- Carries a frame-17 stepper beside the end of a slide and lets its belt be tensioned.
- Datum: motor's axis, on the slide's end face, which is also the motor's flange plane; x away from the slide, y up, z out from the face.
- Motor: 42.3 mm square, pilot 22 mm, four M3 on 31 mm.
- Slide: its end face covers x below -27, y 3.4 to 22.4, with M4 threads at x -43 and -30.3, y 15.5. A corner of 3 mm radius leads from the face to the slide's side at x -24.
- Belt: runs from the motor to a screw at x -73, y 1.9. It is 6 mm wide, from z 8 to 14, and at x -52 its upper run reaches y 9.
- The motor's pulley is 15.5 mm across and starts at z 6.75.
- Tension: the motor must move at least 1.5 mm away from the screw.
- Loads: 0.33 kg of motor, and 36 N of belt pull at stall.
- 150 a year.

The belt passes right where a simple plate would be fixed, so the plate is a square for the motor with a tab at its top corner. The tab reaches to x -52 and its underside lies at y 10, about 1 mm above the belt.

I mill it from 6061-T6, 9.5 mm thick. All features come from the belt's side, and then the motor's side is faced. Belt and pulley start below the plate's front face, so a way 17 mm wide and 3.5 mm deep is cut for them. It leaves 2 mm behind the belt and 0.75 mm behind the pulley.

Two slots in the tab give 2 mm of movement for tensioning. Their counterbores are slotted too, so the M4 heads stay sunk wherever the plate is clamped. The motor's own four screws are sunk 3.5 mm, and its pilot sits in a 22.1 mm bore.

The model, in CadQuery:

```python
"""Y motor plate."""

import cadquery as cq

CLEAR = {3: 3.4, 4: 4.5, 5: 5.5, 6: 6.6, 8: 9.0}
SINK = {3: 6.0, 4: 8.0, 5: 9.5, 6: 11.0, 8: 13.5}

SMALL_MOTOR = {"side": 42.3, "holes": 31, "pilot": 22}  # NEMA 17
PLATE_T, PLATE_BEVEL = 9.5, 3.5
TAB_END, TAB_SCREWS, TAB_SLOT, TAB_SINK, TAB_UNDER = -52, (-43, -30.3), 2, 4.5, 10
TAB_SLOTS = [(x - TAB_SLOT / 2, SMALL_MOTOR["holes"] / 2) for x in TAB_SCREWS]
BELT_WAY_W, BELT_WAY_DEPTH = 17, 3.5
FAN, FAN_DEPTH = [(11.5, -SMALL_MOTOR["side"] / 2), (5.2, -9)], 1.5  # its right flank
PLATE_PILOT = SMALL_MOTOR["pilot"] + 0.1
PLATE_MOTOR_SINK = 3.5
Y_PLATE_PINHOLE = 2.5

half, c = SMALL_MOTOR["side"] / 2, PLATE_BEVEL

plate = (
    cq.Workplane("XY")
    .polyline([
        (TAB_END, TAB_UNDER), (-half, TAB_UNDER), (-half, c - half), (c - half, -half),
        (half - c, -half), (half, c - half), (half, half - c), (half - c, half),
        (TAB_END + 1, half), (TAB_END, half - 1),
    ])
    .close()
    .extrude(PLATE_T)
    .edges(cq.selectors.NearestToPointSelector((-half, TAB_UNDER, PLATE_T / 2)))
    .fillet(3.5)
)

plate = (
    plate.faces(">Z").workplane(origin=(0, 0, PLATE_T))
    .pushPoints(TAB_SLOTS)
    .slot2D(TAB_SLOT + CLEAR[4], CLEAR[4])
    .cutBlind(-PLATE_T)
    .faces(">Z").workplane(origin=(0, 0, PLATE_T))
    .pushPoints(TAB_SLOTS)
    .slot2D(TAB_SLOT + SINK[4], SINK[4])
    .cutBlind(-TAB_SINK)
)

plate = (
    plate.faces(">Z").workplane(origin=(0, 0, PLATE_T))
    .hole(PLATE_PILOT)
    .faces(">Z").workplane(origin=(0, 0, PLATE_T))
    .rarray(SMALL_MOTOR["holes"], SMALL_MOTOR["holes"], 2, 2)
    .cboreHole(CLEAR[3], SINK[3], PLATE_MOTOR_SINK)
    .faces(">Z").workplane(origin=(0, 0, PLATE_T))
    .pushPoints([(0, SMALL_MOTOR["holes"] / 2)])
    .hole(Y_PLATE_PINHOLE)
)

belt_way = (
    cq.Workplane("XY", origin=(TAB_END, 0, PLATE_T - BELT_WAY_DEPTH))
    .box(-TAB_END, BELT_WAY_W, BELT_WAY_DEPTH, centered=(False, True, False))
)
fan = (
    cq.Workplane("XY", origin=(0, 0, PLATE_T))
    .polyline(FAN + [(-x, y) for x, y in reversed(FAN)])
    .close()
    .extrude(-FAN_DEPTH)
)

result = plate.cut(belt_way).cut(fan)
```
